The two main bearings of a robot reducer need the right preload, and their widths vary. Design the piece that makes up the difference; one per reducer, 3,000 a year.

It sits on the rear plate of the turning carrier. That plate has a 260 mm seat for the bearing's inner ring, ending at a flat shoulder 272 mm in diameter. Your piece lies between shoulder and ring. The ring's bore has a 1 mm chamfer on that side. The gap measures 2.0 mm with bearings of full width and up to 2.9 mm with two short ones, and the fitter measures it for each unit.

The screws that close the carrier clamp it for life. It turns with both neighbours, so nothing slides on it. It lies in gear oil at up to 60 °C. Its faces must be parallel, or the bearing will run tilted.

The gap differs from unit to unit, so I supply one ring and let grinding set its thickness. It is drawn at 2 mm; sheet of 3 mm leaves enough to reach 2.9 mm for two short bearings.

The outside is 272 mm, flush with the shoulder, and the bore is 260.6 mm, which drops over the seat with 0.3 mm of play all round. That gives a land 5.7 mm wide on the shoulder. The bearing ring's chamfer starts its flat face at 262 mm, so the clamping force passes through 5 mm of that width.

Hardened spring steel doesn't bed in under the clamp, so the preload stays as it was set. Laser cutting suits a large thin ring at 3,000 a year: it needs no blanking tool of that size, and it cuts sheet that is already hard. Both faces are then ground, which also makes them parallel.

CAD program (FreeCAD, mm):

```python
"""Main shim."""

import FreeCAD as App
import Part
from FreeCAD import Vector

MAIN_BORE = 260
MAIN_SHIM_T = 2
SHIM_PLAY = 0.3
PLATE_D = 272
outer = PLATE_D
inner = MAIN_BORE + 2 * SHIM_PLAY
thickness = MAIN_SHIM_T

ring = Part.makeCylinder(outer / 2, thickness).cut(Part.makeCylinder(inner / 2, thickness))

result = ring
Part.show(result)
```
